The upper link of a small robot arm is a shell in two halves, and this is the near one. Measure u and v from the shoulder axis and depth from the link's near face, in mm. The shoulder journal, Ø11.8, reaches from depth 0 to 2.6, where a fixed post begins that fills a radius of 20.8; a deck lies 14.6 from the axis. The elbow axis is at (63, 29), where an axle on the far half ends at depth 7.2 and a wheel of radius 11 turns just beyond. Its worm, Ø13, lies along u at v 13.5, depth 11, with a Ø7.4 neck from u 69.2 and a Ø11 collar, 1.6 thick, from about 71; it pushes 60 N either way. The elbow's 9 g servo fills u 29.8 to 52.5, v −3.2 to 19.6, depth 4.9 to 17.1. The far half meets this one at depth 11, and its lug for the servo's ear screw reaches in to depth 7.6, at u 48.2 to 55, v −8.6 to −3.5. The gripper's flat lead, 3.3 × 1.1, leaves through this plate near (33, −8); its plug, 2.5 × 7.6 in section, must pass there too. Pupils should see the worm turn; 200 a year.

I split the bearing of the elbow's worm along its axis, so that worm and servo are laid in and the shell closes over them. This half holds half the neck's Ø7.6 journal and half the thrust groove, 1.9 mm wide.

Seen from the side it is an L, 28.6 mm deep with round ends, which just turns above the deck. The plate is 4.6 mm thick and thins to 2.4 mm where it sweeps past the post. Only the short leg and one screw boss are built up to the joint at depth 11 mm.

Three spigots, each round a screw hole, line the halves up, and the screws come from the far side. At the elbow a countersunk Ø16.2 seat lets a pin draw the plate onto the axle's end, so both halves carry the axle.

A slot of 14.2 × 4.2 mm shows the worm, and two triangular windows show the inside; the lower one also lets the gripper's lead and its plug out. It is printed in PLA on its outer face, with pockets up; the shoulder bore is reamed to Ø12 for low play.

The part in CadQuery (millimetres):

```python
"""Upper arm near half: x is u, z is v, and the near face, depth 0, lies at y = -14."""

import cadquery as cq

RUN = 0.3  # gap between printed faces that move
SEAT = 0.2  # room round a part that lies in a pocket
PUSH = 0.1  # room a side in a spigot or key
PLAY = 0.1  # room a side in a journal
LEAD_IN = 0.4
PILOT_D = 1.7
SPIGOT_D, SPIGOT_H = 4.6, 1.2  # centres two halves at each of their screws
LONG_SCREW = 8
SERVO_L = 22.8
SERVO_AXIS = 6.1
SERVO_UP, SERVO_DOWN = 6.8, 15.9
EARS_L = 32.3
EAR_T = 2.5
COLLAR_D, COLLAR_H, COVER_D, COVER_X = 11.6, 4, 5.6, -6.6
SERVO_MID = SERVO_AXIS - SERVO_L / 2
COLLAR_TOP = SERVO_UP + COLLAR_H
GEAR_Z = COLLAR_TOP + RUN  # inner face of a gear on the spline
WORM_M, WORM_D, WHEEL_TEETH = 1, 11, 20
WORM_L = 12.4
JOURNAL_D, JOURNAL_L, THRUST_D, THRUST_T = 7.4, 1.8, 11, 1.6  # neck and thrust collar at the worm's free end
END_FLOAT = RUN  # of the collar in its groove, both as printed
WORM_END = WORM_L / 2 + JOURNAL_L + THRUST_T + END_FLOAT  # from the wheel's axis to the wall that the collar bears on
WORM_CENTRES = (WORM_D + WORM_M * WHEEL_TEETH) / 2
WORM_MID = GEAR_Z + WORM_L / 2  # from the servo's ears to the wheel's axis
WORM_ROOM = WORM_D / 2 + WORM_M + RUN
WHEEL_R = WORM_M * (WHEEL_TEETH / 2 + 1)
WHEEL_FACE = -3.6
WHEEL_ROOM = WHEEL_R + 0.4
PIVOT_D = 12  # reamed, so that the links run on their axles with little play
ARM_R, LONG_LEG, SHORT_LEG = 14.3, 63, 29
FRONT_Y = -14
SPLIT_Y = -3  # the halves meet on the elbow worm's axis
CHEEK_Y = -11.6
NEAR_Y = -9.4
POST_SWEEP_R = 21.3
ARM_WINDOWS = [[(28.2, 7.9), (47, 7.9), (47, -0.9)], [(16.2, 0.7), (34.6, -8.1), (14.4, -8.1)]]  # the corners' centres
ARM_WINDOW_R, WINDOW_CHAMFER = 1.8, 1.5
WORM_WINDOW, WORM_WINDOW_V = (14.2, 4.2), 11.8
WORM_V = SHORT_LEG - WORM_CENTRES
ARM_SCREWS, ARM_BOSS_D, ARM_WEB = [(24.4, 2.7), (68, 1), (59.5, -4.5)], 6.8, 3
ARM_WALL = 2
HEEL_ROOM = (56.5, 4.6)
GROOVE_Y, GROOVE_DEPTH, GROOVE_V = (-7.2, -4.2), 1.4, 16  # round the elbow and down the back
LUG_V, LUG_L, LUG_Y = (-8.6, -3.5), 6.8, -6.4  # the far half's lug, which takes the elbow servo's ear screw; this half has a pocket for it
ELBOW_PIN_D, ELBOW_PIN_RIM, ELBOW_NECK_D = 16, 2, 9  # a countersunk head
ELBOW_AXLE_Y = SPLIT_Y + WHEEL_FACE - SEAT
ELBOW_SERVO = (LONG_LEG - WORM_MID, SPLIT_Y, WORM_V)  # in the upper arm


def block(x, y, z):
    """A box between two values on each axis."""
    size = [abs(b - a) for a, b in (x, y, z)]
    return cq.Workplane("XY").box(*size).translate((sum(x) / 2, sum(y) / 2, sum(z) / 2))


def from_far(u, y, v):
    """The workplane (x, z) at y, which extrudes toward -y."""
    return cq.Workplane("XZ", origin=(u, y, v))


def from_near(u, y, v):
    """A workplane that extrudes toward +y."""
    return cq.Workplane("ZX", origin=(u, y, v))


def bore(place, d, depth, lead_in=0):
    """A round hole from place inward, with a chamfered mouth."""
    hole = place.circle(d / 2).extrude(depth)
    if lead_in:
        hole = hole.union(cq.Solid.makeCone(d / 2 + lead_in, d / 2, lead_in, place.plane.origin, place.plane.zDir))
    return hole


def spigot(part, u, y, v, depth):
    """A centring spigot toward +y, round a pilot hole."""
    cone = cq.Solid.makeCone(SPIGOT_D / 2, SPIGOT_D / 2 - PUSH, SPIGOT_H, cq.Vector(u, y, v), cq.Vector(0, 1, 0))
    return part.union(cone).cut(bore(from_far(u, y + SPIGOT_H, v), PILOT_D, depth + SPIGOT_H))


def servo_room(place, y0, y1):
    """Pocket for a servo that lies on its side, between y0 and y1 of the link."""
    depth = y1 - y0
    return (
        from_far(place[0], y1, place[2])
        .moveTo((SERVO_UP - SERVO_DOWN) / 2, SERVO_MID)
        .rect(SERVO_UP + SERVO_DOWN + 2 * SEAT, SERVO_L + 2 * SEAT)
        .extrude(depth)
        .moveTo(EAR_T / 2, SERVO_MID)
        .rect(EAR_T + 2 * PUSH, EARS_L + 2 * SEAT)
        .extrude(depth)
        .moveTo(SERVO_UP, COVER_X - COVER_D / 2 - SEAT)
        .rect(COLLAR_H + SEAT, (COLLAR_D + COVER_D) / 2 - COVER_X + 2 * SEAT, centered=False)
        .extrude(depth)
    )


def worm_room(place):
    """Room for a worm, the journal for its neck, and the groove whose two walls take its thrust either way."""
    neck = GEAR_Z + WORM_L
    groove = neck + JOURNAL_L
    bore_r, groove_r = JOURNAL_D / 2 + PLAY, THRUST_D / 2 + PLAY
    return (
        cq.Workplane("XZ", origin=place)
        .polyline([
            (COLLAR_TOP, 0), (COLLAR_TOP, WORM_ROOM), (neck, WORM_ROOM), (neck, bore_r + RUN), (neck + RUN, bore_r), (groove, bore_r),
            (groove, groove_r), (WORM_MID + WORM_END, groove_r), (WORM_MID + WORM_END, 0),
        ])
        .close()
        .revolve(360, (0, 0), (1, 0))
    )


def arm_outline(y):
    """The upper arm's L."""
    corner = ARM_R * 0.5 ** 0.5
    return (
        from_far(0, y, 0)
        .moveTo(0, -ARM_R)
        .lineTo(LONG_LEG, -ARM_R)
        .threePointArc((LONG_LEG + corner, -corner), (LONG_LEG + ARM_R, 0))
        .lineTo(LONG_LEG + ARM_R, SHORT_LEG)
        .threePointArc((LONG_LEG, SHORT_LEG + ARM_R), (LONG_LEG - ARM_R, SHORT_LEG))
        .lineTo(LONG_LEG - ARM_R, ARM_R)
        .lineTo(0, ARM_R)
        .threePointArc((-ARM_R, 0), (0, -ARM_R))
        .close()
    )


def short_leg(y):
    """The upper arm's L without all that lies in front of the short leg."""
    corner = ARM_R * 0.5 ** 0.5
    return (
        from_far(0, y, 0)
        .moveTo(LONG_LEG - ARM_R, -ARM_R)
        .lineTo(LONG_LEG, -ARM_R)
        .threePointArc((LONG_LEG + corner, -corner), (LONG_LEG + ARM_R, 0))
        .lineTo(LONG_LEG + ARM_R, SHORT_LEG)
        .threePointArc((LONG_LEG, SHORT_LEG + ARM_R), (LONG_LEG - ARM_R, SHORT_LEG))
        .close()
    )


def heel_room(y0, y1):
    """The hollow in the upper arm's corner"""
    width = 2 * (ARM_R - ARM_WALL)
    u, v = HEEL_ROOM
    bosses = from_far(0, y1, 0).pushPoints(ARM_SCREWS[1:]).circle(ARM_BOSS_D / 2).extrude(y1 - y0)
    return (
        from_far(LONG_LEG, y1, SHORT_LEG / 2)
        .slot2D(SHORT_LEG + width, width, 90)
        .extrude(y1 - y0)
        .intersect(block((u, u + LONG_LEG), (y0 - 1, y1 + 1), (v - LONG_LEG, v)))
        .cut(bosses)
    )


def worm_window(y0, y1):
    return from_far(LONG_LEG, y1, WORM_WINDOW_V).slot2D(*WORM_WINDOW).extrude(y1 - y0)


half = arm_outline(NEAR_Y).extrude(NEAR_Y - FRONT_Y).faces("<Y").edges().chamfer(LEAD_IN)

# Windows through the side plate, chamfered outside
half = half.cut(worm_window(FRONT_Y, NEAR_Y))
for centres in ARM_WINDOWS:
    half = half.cut(from_far(0, NEAR_Y, 0).polyline(centres).close().offset2D(ARM_WINDOW_R).extrude(NEAR_Y - FRONT_Y))
window_edges = [edge for wire in half.faces("<Y").val().innerWires() for edge in wire.Edges()]
half = half.newObject(window_edges).chamfer(WINDOW_CHAMFER)

half = half.cut(bore(from_far(0, NEAR_Y, 0), 2 * POST_SWEEP_R, NEAR_Y - CHEEK_Y))
half = half.union(short_leg(SPLIT_Y).extrude(SPLIT_Y - NEAR_Y))
half = half.cut(worm_window(NEAR_Y, SPLIT_Y - THRUST_D / 2))

floor, rim = ARM_R - GROOVE_DEPTH, ARM_R + 1
groove = (
    cq.Workplane("XY", origin=(LONG_LEG, 0, SHORT_LEG))
    .polyline([(floor, GROOVE_Y[0]), (rim, GROOVE_Y[0]), (rim, GROOVE_Y[1] + rim - ARM_R), (floor, GROOVE_Y[1] - GROOVE_DEPTH)])
    .close()
)
groove_wire = groove.val()
half = half.cut(groove.revolve(180, (0, 0), (0, -1)))
half = half.cut(cq.Workplane("XY").add(groove_wire).toPending().extrude(GROOVE_V - SHORT_LEG))

half = half.cut(heel_room(CHEEK_Y, SPLIT_Y))
half = half.cut(servo_room(ELBOW_SERVO, NEAR_Y, SPLIT_Y))
half = half.cut(worm_room(ELBOW_SERVO))
half = half.cut(bore(from_far(LONG_LEG, SPLIT_Y, SHORT_LEG), 2 * WHEEL_ROOM, SPLIT_Y - ELBOW_AXLE_Y, LEAD_IN))
ear_u = LONG_LEG - WORM_MID + EAR_T
half = half.cut(block((ear_u, ear_u + LUG_L + SEAT), (LUG_Y - SEAT, SPLIT_Y), (LUG_V[0] - SEAT, LUG_V[1] + SEAT)))
half = half.cut(bore(from_near(0, FRONT_Y, 0), PIVOT_D, SPLIT_Y - FRONT_Y, SEAT))
rim = ELBOW_PIN_RIM - PUSH
half = half.cut(bore(from_near(LONG_LEG, FRONT_Y, SHORT_LEG), ELBOW_PIN_D + 2 * PUSH, rim))
half = half.cut(bore(from_near(LONG_LEG, FRONT_Y + rim, SHORT_LEG), ELBOW_NECK_D, SPLIT_Y - FRONT_Y, (ELBOW_PIN_D - ELBOW_NECK_D) / 2 + PUSH))
half = half.union(from_far(ARM_SCREWS[0][0], SPLIT_Y, ARM_SCREWS[0][1]).circle(ARM_BOSS_D / 2).extrude(SPLIT_Y - NEAR_Y))
for u, v in ARM_SCREWS:
    half = spigot(half, u, SPLIT_Y, v, LONG_SCREW - ARM_WEB + 1)

result = half
```
